Join a motor shaft to the spindle directly below it in a boring head. The motor gives 3.6 N·m at 2,880 rpm. Its shaft is 14 mm in diameter, with a flat 6 mm from the axis along the last 18 mm. Call the shaft's lower end zero. The spindle ends 5 mm below that in a tang 5.7 mm thick, 10 mm across and 9 mm long. Shaft and spindle each have their own bearings and can be 0.15 mm out of line. The spindle must pull away downwards when the head comes off, while this part stays on the motor. The space is 32 mm across, from 14 mm below zero to 22 mm above. It is greased at assembly. One per machine, 400 a year.

A slot over the tang drives the spindle, lets it drop away, and tolerates the misalignment. The slot is 6 mm wide, so the tang has 0.15 mm each side and can also slide along it. It is 9 mm deep and overlaps the tang by 8 mm, with 1 mm spare at the end.

The tang's flats are only 8.2 mm long across the spindle, so each edge pushes with at least 3.6 / 0.0082 = 440 N. I therefore make the part in C45 and induction harden the jaws to 50 HRC. The slot's inner corners have a 0.5 mm radius, since sharp ones could crack in hardening.

The body is turned, 26 mm across and 31 mm long. The motor end is a 14 mm bore, 18 mm deep, with a 4 mm web between it and the slot. Two M5 set screws at right angles hold the shaft, one of them on the flat.

CAD program (CadQuery, mm):

```python
"""Coupling. Origin: in its lower face, 13 mm below the shaft's lower end."""

import cadquery as cq

M5 = 2.5
BREAK = 0.5
COUPLING_D = 26
COUPLING_L = 31
JAW_W = 6
JAW_H = 9
COUPLING_GRUB = 19
ROOT_R = 0.5  # in the slot's inner corners
SHAFT_D = 14
SHAFT_IN = 18

slot = cq.Workplane("XY").box(2 * COUPLING_D, JAW_W, 2 * JAW_H).edges("|X").fillet(ROOT_R)

grub_x = cq.Workplane("YZ", origin=(0, 0, COUPLING_GRUB)).circle(M5).extrude(COUPLING_D)
grub_y = cq.Workplane("XZ", origin=(0, 0, COUPLING_GRUB)).circle(M5).extrude(-COUPLING_D)

result = (
    cq.Workplane("XY")
    .circle(COUPLING_D / 2)
    .extrude(COUPLING_L)
    # The outer rims at both ends
    .faces("<Z or >Z")
    .edges()
    .chamfer(BREAK)
    .faces(">Z")
    .workplane(origin=(0, 0, COUPLING_L))
    .hole(SHAFT_D, SHAFT_IN)
    .cut(slot)
    .cut(grub_x)
    .cut(grub_y)
)
```
